- Runs across a router's gantry and carries the vertical slide. Datum: the X screw's axis.
- Two 10 mm rods, 33 mm above and below it, with four bushes, 19 x 29 mm. Stops leave 358 mm for 300 mm of travel.
- X nuts: flanges 22 x 3.5 mm, 13 mm flats, 32 mm apart, plus 14.5 mm of spring. The first hangs on M3 shoulder screws with 4 mm shoulders. Both float 0.5 mm each way and go in from behind.
- Gantry beams: 20 mm behind.
- Two vertical 8 mm rods, 36 mm apart, 32.5 mm ahead. A 35 mm high holder moves 40 mm on them.
- Z motor above, on four 7 mm spacers at 31 mm square; its 14 mm coupling passes down.
- 20 N at the cutter, up to 108 mm below; 135 N when a slide stalls.
- Damp and dry room air, some spindle heat. 5,000 a year.

The stops leave 58 mm, and two bushes end to end fill exactly that. The long pair steadies the carriage against a cutter 108 mm below.

The shape is a C, 96 mm high. Its 10 mm flanges leave a 76 mm mouth, drafted to 75 mm at one side: 35 mm of holder plus 40 mm of travel. Both vertical rods are pressed through both flanges. The back stands 13.5 mm behind the screw, clear of the beams.

One moulding in PA6-GF30 replaces a milled block. Slides core the top, sole, back and front to even walls. This nylon swells with damp, so it is conditioned first; then the bush seats are bored in line to 18.9 mm.

The nut pocket opens to the back, 14 mm wide and 50 mm long, with a 3.9 mm wall for the shoulder screws. The spacers stand in seats 1.5 mm deep. If Z stalls, 135 N acts 27 mm from the deck's root, as the channel under the deck runs back over the upper bushes; even the 4 mm deck alone would see about 23 MPa, and this nylon breaks near 100 MPa when damp.

CAD program (CadQuery, mm):

```python
"""Carriage."""

import math
import cadquery as cq

M3_CLEAR = 3.4
DRAFT = 0.5
LEAD_IN = 0.5
Z_ROD_D = 8
ROD_PLAY = 0.03
BUSH_D = 19
BUSH_L = 29
ROD_PRESS = 0.06
NYLON_PRESS = 0.1  # bush seats in nylon, which swells: they are tighter, and bored once the moulding has taken up its water
SCREW_D = 8
SCREW_LEAD = 4
NUT_D = 10.2
NUT_FLANGE = 22
NUT_FLATS = 13
NUT_T = 3.5
NUT_PCD = 16
SHOULDER_D = 4
SHOULDER_L = 4
NUT_FLOAT, NUT_END_PLAY = 0.5, 0.1  # each way across the screw; under the shoulder screws' heads
NUT_WALL, NUT_KEY, NUT_FLOOR = SHOULDER_L - NUT_END_PLAY, NUT_FLATS / 2 + NUT_FLOAT, -NUT_FLANGE / 2 - NUT_FLOAT
NUT_SPAN = 8 * SCREW_LEAD  # from the drive nut to the sprung nut
SPRING_D = 12.6
SPRING_FITTED = 14.5
NUT_POCKET_L = NUT_T + NUT_SPAN + SPRING_FITTED
MOTOR_HOLES = 31
WALL = 2.5
X_ROD_Z = 33
CARRIAGE_W, CARRIAGE_H, CARRIAGE_BACK, CARRIAGE_FLANGE = 2 * BUSH_L, 96, 13.5, 10
CARRIAGE_TOP, CARRIAGE_BOTTOM, CARRIAGE_CHAMFER, CARRIAGE_R, CARRIAGE_DECK = 53.5, 42, 7, 3, 4
SCREW_HOLE, COUPLING_HOLE, SOLE_POCKET = 9.5, 19, 7.1
Z_OFFSET = 32.5
Z_ROD_X = 18
SPACER_D = 7
SPACER_SEAT = 1.5
SIDES = (-1, 1)


def lean(depth, angle=DRAFT):
    return depth * math.tan(math.radians(angle))


def prism(points, plane, amount, both=False, origin=(0, 0, 0)):
    """A straight extrusion of a closed polygon."""
    return cq.Workplane(plane, origin=origin).polyline(points).close().extrude(amount, both=both)


def drafted(wire, depth, angle=DRAFT):
    """A core that runs along X from a wire, narrowing with its depth."""
    end = wire.offset2D(-lean(abs(depth), angle), "intersection")[0]
    return cq.Workplane(obj=cq.Solid.makeLoft([wire, end.translate(cq.Vector(depth, 0, 0))]))


def mirrored(half):
    """The points of a right half, followed by their mirror image."""
    return [*half, *((-x, y) for x, y in reversed(half) if x)]


def spin(points, at=(0, 0, 0), plane="XZ"):
    """Revolves a half section of (radius, z) points at a place: about Z, or about X if drawn on YX."""
    return cq.Workplane(plane, origin=at).polyline(points).close().revolve(360, (0, 0, 0), (0, 1, 0))


def seat(d, depth, far_end=False):
    """The half section of a bore that starts at z = 0 with a lead-in."""
    end = [(d / 2, depth - LEAD_IN), (d / 2 + LEAD_IN, depth)] if far_end else [(d / 2, depth)]
    return [(0, 0), (d / 2 + LEAD_IN, 0), (d / 2, LEAD_IN), *end, (0, depth)]


def cone(d, z0, z1, angle=DRAFT):
    """The half section of a cored hole or a boss: d across at z0, narrowing toward z1."""
    return [(0, z0), (d / 2, z0), (d / 2 - lean(abs(z1 - z0), angle), z1), (0, z1)]


CARRIAGE_LEFT = (-CARRIAGE_W / 2, 0, 0)
CARRIAGE_BORES = [(-CARRIAGE_W / 2, 0, s * X_ROD_Z) for s in SIDES]
CARRIAGE_WALL = (NUT_WALL - CARRIAGE_W / 2, 0, 0)
CARRIAGE_RODS = [(s * Z_ROD_X, -Z_OFFSET, -CARRIAGE_H / 2) for s in SIDES]
BUSH_CLEAR = ((10, 39.5), (5.2, 44.8))  # the slant that a pocket's floor keeps beside a bush, as y and z
MOTOR_CORNERS = [(sx * MOTOR_HOLES / 2, sy * MOTOR_HOLES / 2) for sy in SIDES for sx in SIDES]


def under_barrel(half, floor, height, radius):
    """The room between the nut pocket's wall and a bush's barrel."""
    top = height - math.sqrt(radius**2 - (half - 1.8) ** 2)
    room = (
        cq.Workplane("YZ", origin=CARRIAGE_LEFT)
        .moveTo(-half, floor)
        .lineTo(half, floor)
        .lineTo(half, top)
        .lineTo(half - 1.8, top)
        .threePointArc((0, height - radius), (1.8 - half, top))
        .lineTo(-half, top)
        .close()
        .val()
    )
    return room.fillet2D(0.8, room.Vertices())


def nut_opening():
    """Cores a drive nut's wall. The nut's tail and its screws' shoulders float in it; its slot keeps the nut from turning"""
    slot_w = SHOULDER_D + 2 * NUT_FLOAT
    slot = cq.Workplane("YZ", origin=CARRIAGE_WALL).slot2D(NUT_PCD + slot_w, slot_w).val()
    tail = spin(cone(NUT_D + 2 * NUT_FLOAT, 0, -NUT_WALL, -1), CARRIAGE_WALL, "YX")
    return tail.union(drafted(slot, -NUT_WALL, -1))


def carriage_plan(front):
    half, c = CARRIAGE_W / 2, CARRIAGE_CHAMFER
    back, fore = (lambda x: CARRIAGE_BACK - lean(x + half)), (lambda x: -front + lean(x + half))
    return [(-half, back(-half)), (-half, c - front), (c - half, fore(c - half)), (half - c, fore(half - c)), (half, c - front), (half, back(half))]


def carriage_opening(start):
    """The mouth of the C, and the channels under its top deck: one core, drawn to the left."""
    half, top, inner = CARRIAGE_W / 2, CARRIAGE_H / 2, CARRIAGE_H / 2 - CARRIAGE_FLANGE
    front, bar = 2 - CARRIAGE_TOP, Z_ROD_D / 2 + 2.2
    mouth = (
        cq.Workplane("YZ", origin=CARRIAGE_LEFT)
        .polyline([(start, -inner), (-CARRIAGE_BACK, -inner), (-CARRIAGE_BACK, inner), (start, inner)])
        .close()
        .extrude(CARRIAGE_W, taper=DRAFT)
    )
    deck, rib = top - CARRIAGE_DECK, top - 5.5
    (low_y, low), (high_y, high) = BUSH_CLEAR
    section = [
        (front, 0),
        (-CARRIAGE_BACK, 0),
        (-CARRIAGE_BACK, inner),
        (-low_y, low),
        (-low_y + (low_y - high_y) * (deck - low) / (high - low), deck),
        (bar - Z_OFFSET, deck),
        (bar - Z_OFFSET, rib),
        (-bar - Z_OFFSET, rib),
        (-bar - Z_OFFSET, deck),
        (front, deck),
    ]
    channels = drafted(cq.Wire.makePolygon([cq.Vector(-half, y, z) for y, z in section], close=True), CARRIAGE_W - WALL)
    corner = half - CARRIAGE_CHAMFER - WALL * math.sqrt(2) + 2
    channels = channels.cut(prism([(corner - 5, front - 5), (half + 5, front - 5), (half + 5, front + half + 5 - corner)], "XY", top, both=True))
    return mouth.union(channels)


def carriage_sole_pocket():
    """Cores the bottom flange from below, round the rod bosses"""
    half, c, front = CARRIAGE_W / 2 - WALL, CARRIAGE_CHAMFER - 1.5, WALL + 0.3 - CARRIAGE_BOTTOM
    back = -BUSH_CLEAR[1][0]
    boss_x, boss_y = Z_ROD_X - Z_ROD_D / 2 - WALL, Z_ROD_D / 2 + WALL - Z_OFFSET
    points = mirrored([
        (boss_x + 3.2, front),
        (boss_x + 3.2, front + 1.6),
        (boss_x, front + 4.8),
        (boss_x, boss_y - 3),
        (boss_x + 3, boss_y),
        (half - 5, boss_y),
        (half - 2.5, boss_y - 2.5),
        (half - 2.5, front + c + 1),
        (half + 0.4, front + c + 1),
        (half + 0.4, back),
    ])
    sole = cq.Sketch().polygon([*points, points[0]]).vertices().fillet(0.8)
    core = cq.Workplane("XY", origin=(0, 0, -CARRIAGE_H / 2)).placeSketch(sole).extrude(SOLE_POCKET, taper=1)
    slant = [*((-y, -z) for y, z in BUSH_CLEAR), (0, -BUSH_CLEAR[1][1]), (0, -BUSH_CLEAR[0][1])]
    return core.cut(prism(slant, "YZ", CARRIAGE_W, both=True))


def carriage_back_pockets():
    """Core the two rear edges from behind"""
    (low_y, low), (high_y, high) = BUSH_CLEAR
    pockets = (
        cq.Sketch()
        .rarray((CARRIAGE_W - WALL) / 2, low + high, 2, 2)
        .rect((CARRIAGE_W - 3 * WALL) / 2, high - low - 0.2)
        .reset()
        .vertices()
        .fillet(1)
    )
    cores = cq.Workplane("XZ", origin=(0, CARRIAGE_BACK + 1, 0)).placeSketch(pockets).extrude(CARRIAGE_BACK + 1 - high_y, taper=1)
    return cores.cut(prism([(0, -high), (high_y, -high), (low_y, -low), (low_y, low), (high_y, high), (0, high)], "YZ", CARRIAGE_W, both=True))


def carriage_nut_pocket():
    """The room in which two nuts float, open to the back, and long enough for them with their spring free.
    The drive nut's wall stays square, the sides key the sprung nut, and the far wall seats the spring"""
    mouth = CARRIAGE_BACK + 1
    floor, key = NUT_FLOOR, NUT_KEY + lean(mouth - NUT_FLOOR)
    far = lambda x: NUT_POCKET_L + lean(x + SPRING_D / 2, 2 * DRAFT)
    core = prism([(floor, -NUT_KEY), (mouth, -key), (mouth, key), (floor, NUT_KEY)], "YZ", far(mouth), origin=CARRIAGE_WALL)
    return core.intersect(prism([(0, floor), (0, mouth), (far(mouth), mouth), (far(floor), floor)], "XY", NUT_FLATS, both=True, origin=CARRIAGE_WALL))


CARRIAGE_HOLES = [((0, -Z_OFFSET, 0), COUPLING_HOLE, CARRIAGE_H / 2, CARRIAGE_H / 2 - 6.5),
                  *[((x, y - Z_OFFSET, 0), M3_CLEAR + 0.1, CARRIAGE_H / 2, CARRIAGE_H / 2 - CARRIAGE_DECK - 1) for x, y in MOTOR_CORNERS],
                  *[((x, y - Z_OFFSET, 0), SPACER_D + 0.2, CARRIAGE_H / 2, CARRIAGE_H / 2 - SPACER_SEAT) for x, y in MOTOR_CORNERS],
                  ((0, -Z_OFFSET, 0), SCREW_D + 2, -CARRIAGE_H / 2, 1 + CARRIAGE_FLANGE - CARRIAGE_H / 2),
                  *[((x, y - Z_OFFSET, 0), 6, -CARRIAGE_H / 2, 1 + CARRIAGE_FLANGE - CARRIAGE_H / 2) for x, y in MOTOR_CORNERS[2:]]]

half, top = CARRIAGE_W / 2, CARRIAGE_H / 2
part = (
    prism(carriage_plan(CARRIAGE_TOP), "XY", top)
    .union(prism(carriage_plan(CARRIAGE_BOTTOM), "XY", -top))
    .edges("<Z or >Z")
    .filter(lambda e: e.Center().y > 0 and abs(e.Center().x) < 1)
    .fillet(CARRIAGE_R)
)
part = part.cut(carriage_opening(-2 * CARRIAGE_TOP)).cut(carriage_sole_pocket())
# The back is cored from the left, to even walls
room = drafted(under_barrel(CARRIAGE_BACK - WALL + 0.3, NUT_KEY + WALL - 0.3, X_ROD_Z, BUSH_D / 2 + WALL), CARRIAGE_W - WALL)
for s in SIDES:
    part = part.cut(room.rotate((0, 0, 0), (1, 0, 0), 90 - 90 * s))
part = part.cut(carriage_back_pockets()).cut(carriage_nut_pocket()).cut(nut_opening())
part = part.cut(spin(cone(SCREW_HOLE, half, half - 2 * WALL), plane="YX"))
for at in CARRIAGE_BORES:
    part = part.cut(spin(seat(BUSH_D - NYLON_PRESS, CARRIAGE_W, True), at, "YX"))
for at in CARRIAGE_RODS:
    part = part.cut(spin(seat(Z_ROD_D - ROD_PLAY - ROD_PRESS, CARRIAGE_H), at))
for at, d, z0, z1 in CARRIAGE_HOLES:
    part = part.cut(spin(cone(d, z0, z1), at))

result = part
```
